- Where a cable passes through a plate inside a lift column, this part turns it down into a hanging energy chain and holds the chain's end. Some sit on a fixed panel, some on the moving carriage.
- Datum: the centre of a 16 mm hole in an upright plate, 8 or 20 mm thick.
- Two M4 threads in the plate, 16 mm above the hole's centre and 6 mm to either side.
- The chain is 13 mm across. It ends 26 mm below the hole's centre, on a line 30 mm out from the plate.
- Inside run two 4 mm leads or one 6 mm cable, which must not rub on the hole's edge.
- On the fixed panel, a post stands 13 mm to one side of the hole's centre, and a guide block that runs along it sweeps past 44 mm out from the plate. The opposite plate is 79 mm away.
- Load: chain and cable, under 10 N, moving at up to 150 mm/s.
- 400 a year.

The load is tiny but the shape is awkward: a closed elbow with a spigot behind and a flange above. Sintered PA12 gives it in one piece without a tool, and is left as it comes.

A spigot of 15.7 mm reaches 6 mm into the plate's hole and locates the bracket. Its 11.5 mm bore keeps the cable off the metal edge where it bends down; the spigot ends short of the hole's far edge, which the cable passes straight. From there a channel 12 mm wide and 30 mm deep leads down and is open at the bottom, where the chain hangs.

The body is 24 mm wide, which leaves 1 mm to the post and 6 mm of wall on each side of the channel. The flange is 6 mm thick and rises above the channel's roof, so both M4 screws are reached from the front with the cable already in place.

At 13 mm across, the chain is 1 mm too wide for the channel. The lowest 10 mm therefore open into a pocket 13.6 mm square about the chain's line, which leaves 0.3 mm all round, and walls of 5.2 mm at the sides and 3.2 mm in front. Behind the chain, the channel's narrower walls leave a 0.8 mm shoulder on each side, which keeps the end link on its line. The chain ends level with the underside, so its designer is asked to make it 10 mm longer at this end, to fill the pocket.

Each side wall of the pocket has a 2.6 mm hole 5 mm above the underside, so that one form serves left and right. In the one away from the post, an M3 x 8 set screw cuts its own thread and lightly clamps the chain's end link.

CAD program (build123d, mm):

```python
"""Chain bracket."""

from functools import cache
from types import SimpleNamespace as Sizes
from build123d import *

CLEAR = {2: 2.4, 2.5: 2.9, 3: 3.4, 4: 4.5, 5: 5.5, 6: 6.6, 8: 9, 10: 11}
CHAIN_HOLE = 16
CHAIN_BRACKET = Sizes(w=24, l=40, drop=26, at=30, way=12, t=6, screws=[(-6, 16), (6, 16)], mouth=(13.6, 10), clamp=2.6)  # mouth: side and depth of the pocket for the chain's end; clamp: hole in which an M3 set screw cuts its thread
HANGING = (Align.CENTER, Align.CENTER, Align.MAX)


def outline(points, plane=Plane.XY):
    """A face through corners (u, v). A third number breaks the corner: a chamfer, or a radius if it is negative."""
    with BuildSketch() as sketch:
        with BuildLine():
            Polyline(*[p[:2] for p in points], close=True)
        make_face()
        for u, v, size in [p for p in points if len(p) == 3]:
            corner = sketch.vertices().sort_by_distance((u, v, 0))[0]
            chamfer(corner, size) if size > 0 else fillet(corner, -size)
    face = sketch.face()
    return plane * (face if face.normal_at().Z > 0 else -face)


def facing(at, way, x=None):
    """A place whose z axis points along way."""
    return Plane(at, x_dir=x, z_dir=way).location


def at_height(z, spots, down=False):
    return [facing((*spot, z), (0, 0, -1 if down else 1)) for spot in spots]


@cache
def make_chain_bracket():
    """The plate's face is z = 0, with the hole's centre at the origin and y pointing up. The cable comes through the spigot and turns down into the chain, whose end is clamped in the mouth."""
    b = CHAIN_BRACKET
    with BuildPart() as bracket:
        extrude(outline([(-b.drop, 0), (b.w, 0), (b.w, b.t), (b.way, b.t), (b.way, b.l, -6), (-b.drop, b.l)], Plane.YZ), b.w / 2, both=True)
        Cylinder(CHAIN_HOLE / 2 - 0.15, b.t, align=HANGING)
        with Locations((0, b.way / 2, b.t)):
            Box(b.way, b.drop + b.way, b.at + b.way / 2 - b.t, align=(Align.CENTER, Align.MAX, Align.MIN), mode=Mode.SUBTRACT)
        side, deep = b.mouth
        with Locations((0, -b.drop, b.at)):
            Box(side, 2 * deep, side, mode=Mode.SUBTRACT)
        with Locations(facing((b.w / 2, deep / 2 - b.drop, b.at), (1, 0, 0))):  # through both side walls
            Hole(b.clamp / 2, b.w)
        with Locations((0, 0, b.t)):
            Hole((b.way - 0.5) / 2, 2 * b.t)
        with Locations(*at_height(b.t, b.screws)):
            Hole(CLEAR[4] / 2, b.t)
    return bracket.part


result = make_chain_bracket()
```
